Design the spring contact that connects one end of an 18650 cell to a drone's circuit board. There is one at each end, 2,400 a year. Measure outward from the inner face of the holder's end wall, and up from the board.

The cell's end face lies 2.85 to 3.0 mm inside the wall, depending on the cell, with its axis 10.4 mm up. The cell is pushed in from above, hundreds of times. The wall has a recess 6.8 mm wide and 18.3 mm high, 0.3 mm deep at the bottom and 0.6 at the top, and presses down on whatever passes under it through a notch 0.4 mm high. The board is 1.2 mm thick, with two plated holes of 1.05 mm, 4.6 mm apart and 1.95 mm outside the wall's inner face.

It carries 9 A for 20 minutes and 30 A in bursts. About 7 N on the cell keeps the contact sound. In a crash the cell knocks it with 17 N, and it must not stay bent.

One strip of hard C260 brass (temper H04), 6.4 × 0.5 mm, is both spring and conductor. With 7 N on the bow, 10 mm above the foot, the strip is stressed there to about 260 MPa. Hard brass yields at about 430 MPa, but soft brass at under 200, and would stay bent after the first cell. It is blanked, formed round a mandrel, then plated with gold over nickel so that it solders well and stays clean. From the cell to the board is about 25 mm of strip, some 0.5 mΩ, so 30 A loses about half a watt.

From the board the strip rises as a straight back along the wall, rolls over at the top and comes down as a bow of 8 mm radius. The roll and the bow lead the cell in from above. The bow's crown stands 3.53 mm inside the wall at the cell's axis, so a 65 mm cell presses it back by about 0.53 mm, for roughly 7 N.

Just past the longest cell, the lip under the bow lands on the back. The bow is then a stiff arch, which stops a knocked cell.

Two 0.8 mm pins place the contact in the board, and its foot runs under the wall, which clamps it.

CAD program (CadQuery, mm):

```python
"""Cell contact. y runs outward from the end wall's inner face, z up from the board."""

import math

import cadquery as cq

BOARD_T = 1.2
END_WALL = 2.5
CONTACT_W, CONTACT_T = 6.4, 0.5
CONTACT_FOOT = 1.2
PIN_Y = 1.95
PIN_W = 0.8
PIN_PITCH = 4.6
CONTACT_RUN = [(0.8, 0.65, 90), (0.9, 0.75, -90), (14.7, 1, 195), (0.5, 1, -41), (0.5, 8, 60), (0.5, 0.8, -45)]
CONTACT_TIP = 0.7


def step(point, heading, distance):
    a = math.radians(heading)
    return point[0] + distance * math.cos(a), point[1] + distance * math.sin(a)


# centre line of the strip: (point, heading) at each line end, arc middle and arc end
here, way = (PIN_Y, -BOARD_T), 90
stations = [(here, way)]
for straight, radius, angle in CONTACT_RUN:
    here = step(here, way, straight)
    stations.append((here, way))
    side = math.copysign(90, angle)
    centre = step(here, way + side, radius)
    for turn in (angle / 2, angle):
        here = step(centre, way + turn - side, radius)
        stations.append((here, way + turn))
    way += angle
stations.append((step(here, way, CONTACT_TIP), way))

left = [step(p, a + 90, CONTACT_T / 2) for p, a in stations]
right = [step(p, a - 90, CONTACT_T / 2) for p, a in stations]

# up one face of the strip and back down the other
profile = cq.Workplane("YZ").moveTo(*right[0])
for flank in (left, right[::-1]):
    profile = profile.lineTo(*flank[0])
    for i in range(1, len(flank) - 1, 3):
        profile = profile.lineTo(*flank[i]).threePointArc(flank[i + 1], flank[i + 2])
    profile = profile.lineTo(*flank[-1])
contact = profile.close().extrude(CONTACT_W / 2, both=True)

# the foot is cut away around the two pins
foot = cq.Workplane("XZ", origin=(0, CONTACT_FOOT, 0))
pins = foot.rarray(PIN_PITCH, 1, 2, 1).rect(PIN_W, CONTACT_W).extrude(-END_WALL)
waste = foot.rect(CONTACT_W, CONTACT_W).extrude(-END_WALL).cut(pins)

result = contact.cut(waste)
```
